- Closes the rear of a servo motor over its position sensor and wiring, and comes off for service.
- Volume: 3,000 a year.
- Datum: axis and the joint face with the body; depths run rearward.
- Body at the joint: 69.1 mm square with a 64 mm bore, 4.5 deep; M3 threads at ±28.7 and ±22 from the axis. M3 x 10 screws need 5.5 mm in them.
- Inside, a turning shaft end reaches depth 5, with a nut 16 mm across flats.
- Two cable connectors pass above; their lowest point is 41 mm from the axis.
- The bay ends at depth 34.
- Hosed and knocked in use, IP65. It carries no working load but helps to shed heat from a body at up to 120 °C.

Fins, a thin dome and cored corners in one piece suit a pressure die, so this is A380 with 1.5° of draft. Only the joint face and spigot are turned, and the screw holes drilled.

The cover is 17 mm deep, half of what the bay allows. Its rear is a shallow dome of 100 mm radius with a 3.5 mm wall. Nine grooves on each side add surface, and they run on across the dome in one direction. Under them about 2.6 mm of wall is left on the dome, and 2.0 mm where they pass the cored corners. Inside, the dome clears the shaft's end by more than 8 mm.

The 63.96 mm spigot is 4.2 mm long and carries a 1.5 mm O-ring in a groove that leaves it 1.15 mm of room, so the cord is squeezed by about a quarter. The four screws lie outside that ring. Deep counterbores leave 4.5 mm under their heads, so M3 x 10 screws are long enough.

The model, in build123d:

```python
"""Rear cover."""

import math
from build123d import *

SHIELD_L = 31
COVER_L = 17
FRAME = 70
LOBE_R = 6
GROOVE_PITCH, GROOVE_W, GROOVE_DEPTH, GROOVE_ROOT = 13, 2.4, 1.1, 0.4
GROOVES = [k * GROOVE_PITCH for k in range(-2, 3)]
SHORT_GROOVES = [g + GROOVE_PITCH / 2 for g in GROOVES[:-1]]
SIDES = (0, 90, 180, 270)
SHIELD_DRAFT = 0.8
COVER_DRAFT = 1.5
SPIGOT_PLAY = 0.04
LEAD = 0.4
CLEARANCE = {3: 3.4, 4: 4.5}
CORD_DEPTH = 1.15
CORD_GROOVE = 2
REAR_BORE = 64
SPIGOT_INSIDE_R = 29.4
CAST_FILLET = 0.8
COVER_BORE = REAR_BORE
COVER_W = FRAME - 2 * SHIELD_L * math.tan(math.radians(SHIELD_DRAFT))
DOME_R = 100
DOME_WALL, COVER_SPIGOT_L, COVER_CORD_AT, COVER_POCKET = 3.5, 4.2, -1.8, 4
COVER_POCKET_MOUTH = [(17.5, 28.6, 1.4), (21, 26.2, 2), (31.4, 26.2, 1.5), (31.4, 31.6, 2.5), (17.5, 31.6, 1.4)]
COVER_SCREW_X, COVER_SCREW_Y, COVER_CBORE, COVER_SEAT = 28.7, 22, 6, 4.5
UP = (Align.CENTER, Align.CENTER, Align.MIN)


def corners(half):
    return [(half, half), (-half, half), (-half, -half), (half, -half)]


COVER_HOLES = [(u * COVER_SCREW_X, v * COVER_SCREW_Y) for u, v in corners(1)]


def outline(points, plane=Plane.XY):
    """A closed sketch through (u, v) points; a third number rounds that corner."""
    with BuildSketch(plane) as sketch:
        with BuildLine():
            Polyline(*[p[:2] for p in points], close=True)
        make_face()
        for p in points:
            if len(p) > 2:
                fillet(sketch.vertices().sort_by_distance((*p[:2], 0))[0], p[2])
    return sketch.sketch


def half_section(points):
    """The sketch of a round feature, from (r, z) points."""
    return outline(points, Plane.XZ)


def facing_rear(points, z=0):
    return [Pos(x, y, z) for x, y in points]


def spigot(bore, root, tip, cord_at):
    """The (r, z) outside of a spigot with its O-ring groove and lead-in, from root to tip."""
    r, floor, way = (bore - SPIGOT_PLAY) / 2, bore / 2 - CORD_DEPTH, math.copysign(1, tip - root)
    near, far = cord_at - way * CORD_GROOVE / 2, cord_at + way * CORD_GROOVE / 2
    return [(r, root), (r, near), (floor, near), (floor, far), (r, far), (r, tip - way * LEAD), (r - LEAD, tip)]


def groove(offset, width):
    """One V groove in the face x = width / 2, drawn on past the face."""
    x, reach = width / 2, 1 + 1 / GROOVE_DEPTH
    return [(x + 1, offset - reach * GROOVE_W / 2), (x + 1, offset + reach * GROOVE_W / 2), (x - GROOVE_DEPTH, offset, GROOVE_ROOT)]


def grooves(offsets, width, start, length, draft, sides=SIDES):
    """What the lengthwise grooves take out of a square body; they lean in with its draft."""
    way = Vector(-length * math.tan(math.radians(draft)), 0, length)
    cuts = [Solid.extrude(outline(groove(g, width), Plane.XY.offset(start)).face(), way) for g in offsets]
    return [cut.rotate(Axis.Z, side) for side in sides for cut in cuts]


COVER_SPIGOT = spigot(COVER_BORE, 0, -COVER_SPIGOT_L, COVER_CORD_AT)
DOME_CENTRE = COVER_L - DOME_R


def cover_casting(stock=0.0):
    """The rear cover as it leaves the die; stock stands on the faces that are turned."""
    with BuildPart() as room:
        with Locations((0, 0, -COVER_SPIGOT_L - 1)):
            Cone(SPIGOT_INSIDE_R, SPIGOT_INSIDE_R - 1, COVER_L + 2, align=UP)
        with Locations((0, 0, DOME_CENTRE)):
            Sphere(DOME_R - DOME_WALL, rotation=(90, 0, 0), mode=Mode.INTERSECT)
        fillet(room.edges().filter_by(GeomType.CIRCLE).group_by(Axis.Z)[1], 2)
    with BuildPart() as pocket:
        mouth = outline(COVER_POCKET_MOUTH, Plane.XY.offset(-stock))
        loft([mouth, offset(mouth, -0.4, mode=Mode.PRIVATE).moved(Pos(0, 0, COVER_POCKET + stock))], ruled=True)
        fillet(pocket.edges().group_by(Axis.Z)[-1], CAST_FILLET)
    with BuildPart() as casting:
        with BuildSketch(Plane.XY.offset(-stock)):
            RectangleRounded(COVER_W, COVER_W, LOBE_R)
        extrude(amount=COVER_L + 1, taper=COVER_DRAFT)
        add(grooves(GROOVES + SHORT_GROOVES, COVER_W, -stock, COVER_L, COVER_DRAFT), mode=Mode.SUBTRACT)
        with Locations((0, 0, DOME_CENTRE)):
            Sphere(DOME_R, rotation=(90, 0, 0), mode=Mode.INTERSECT)
        for y in GROOVES + SHORT_GROOVES:  # the grooves run on across the dome as cooling fins
            across = Plane((0, 0, DOME_CENTRE), x_dir=(0, 0, 1), z_dir=(-1, 0, 0))
            fin_gap = outline(groove(y, 2 * math.sqrt(DOME_R**2 - y**2) + 0.2), across).rotate(Axis((0, 0, DOME_CENTRE), (0, 1, 0)), -30)
            revolve(fin_gap, Axis((0, 0, DOME_CENTRE), (0, 1, 0)), 60, mode=Mode.SUBTRACT)
        with Locations((0, 0, -COVER_SPIGOT_L - stock)):
            Cone(COVER_BORE / 2 + stock, COVER_BORE / 2 + stock + 0.2, COVER_SPIGOT_L + 0.1, align=UP)
        add(room.part, mode=Mode.SUBTRACT)
        with PolarLocations(0, 2):  # the corners are cored out, outside the seal
            add([pocket.part, pocket.part.mirror(Plane.YZ)], mode=Mode.SUBTRACT)
    return casting.part


with BuildPart() as cover:
    add(cover_casting())
    revolve(half_section([*COVER_SPIGOT, (FRAME / 2, -COVER_SPIGOT_L), (FRAME / 2, 0)]), Axis.Z, mode=Mode.SUBTRACT)
    with Locations(*facing_rear(COVER_HOLES, COVER_L)):
        CounterBoreHole(CLEARANCE[3] / 2, COVER_CBORE / 2, COVER_L - COVER_SEAT, COVER_L)

result = cover.part
```
